Carers and patients need something to hold at the back of each column of a wheeled standing trainer. The column's rear face is flat, upright and 50 wide, and its corner starts to round off at 1145 above the floor. The housing of the hip drive stands against the column's inner side, flush with it, and reaches 87 behind the rear face, from 950 to 1160 high. The grip should lie roughly between 950 and 1150 high and leave room for a hand between itself and the column. A patient may hang half of a 90 kg body weight on it, 440 N, in any direction. It is touched all day, indoors, and wiped with disinfectant. The yearly need is 600.

A closed loop has no free end to catch clothing, and it fixes to the column at two points. I bend it from 25 x 2 round tube, a comfortable thickness to grip, in S235 so that it welds straight to the column.

The legs are at 974 and 1134 mm, and the upright stands 140 mm behind the face. That puts it 40.5 mm clear behind the housing, which leaves room for the fingers. Both bends have a 45 mm radius, 1.8 times the diameter.

Sideways there is too little room for a shorter loop: midway across the column it passes the housing at 12.5 mm, where a thumb or finger needs at least 25. With the upright only 74 mm behind the face, no hand would close round it. The legs still have to pass the housing, and a finger could jam there, so I weld the loop 8 mm inward of the column's middle. That narrows the slit to 4.5 mm, too little for a finger, and the tube still lies 4.5 mm inside the column's edge, which leaves room for the weld. The loop itself stays flat and plain, so one shape serves both columns.

The worst pull is sideways on the upright: 440 N x 140 mm = 62 N m. Even if one leg took all of it, a section modulus of 770 mm3 gives 80 MPa, far below the 235 MPa at which S235 yields. With both ends welded shut the air inside needs a way out, so a 3 mm vent sits under the lower leg, 10 mm from the column, where it is hardly seen.

CAD program (CadQuery, mm):

```python
"""Loop handle. The origin is on the floor, 123 ahead of the column's rear face and 8 inward of the middle of its width; +x is forward, z up."""

import cadquery as cq

SIDE = "XZ"
HANDLE_D, HANDLE_WALL = 25, 2
COLUMN_X = 123
LOOP_X, LOOP_Z, LOOP_R = -263, (974, 1134), 45  # the upright stands clear behind the hip drive's housing

loop_line = (
    cq.Workplane(SIDE)
    .moveTo(-COLUMN_X, LOOP_Z[0])
    .lineTo(LOOP_X + LOOP_R, LOOP_Z[0])
    .tangentArcPoint((-LOOP_R, LOOP_R))
    .lineTo(LOOP_X, LOOP_Z[1] - LOOP_R)
    .tangentArcPoint((LOOP_R, LOOP_R))
    .lineTo(-COLUMN_X, LOOP_Z[1])
)

handle = (
    cq.Workplane("ZY", origin=(-COLUMN_X, 0, LOOP_Z[0]))
    .circle(HANDLE_D / 2)
    .circle(HANDLE_D / 2 - HANDLE_WALL)
    .sweep(loop_line)
)

vent = (
    cq.Workplane("XY", origin=(-COLUMN_X - 10, 0, LOOP_Z[0] - HANDLE_D / 2))
    .circle(3 / 2)
    .extrude(5, both=True)
)

result = handle.cut(vent)
```
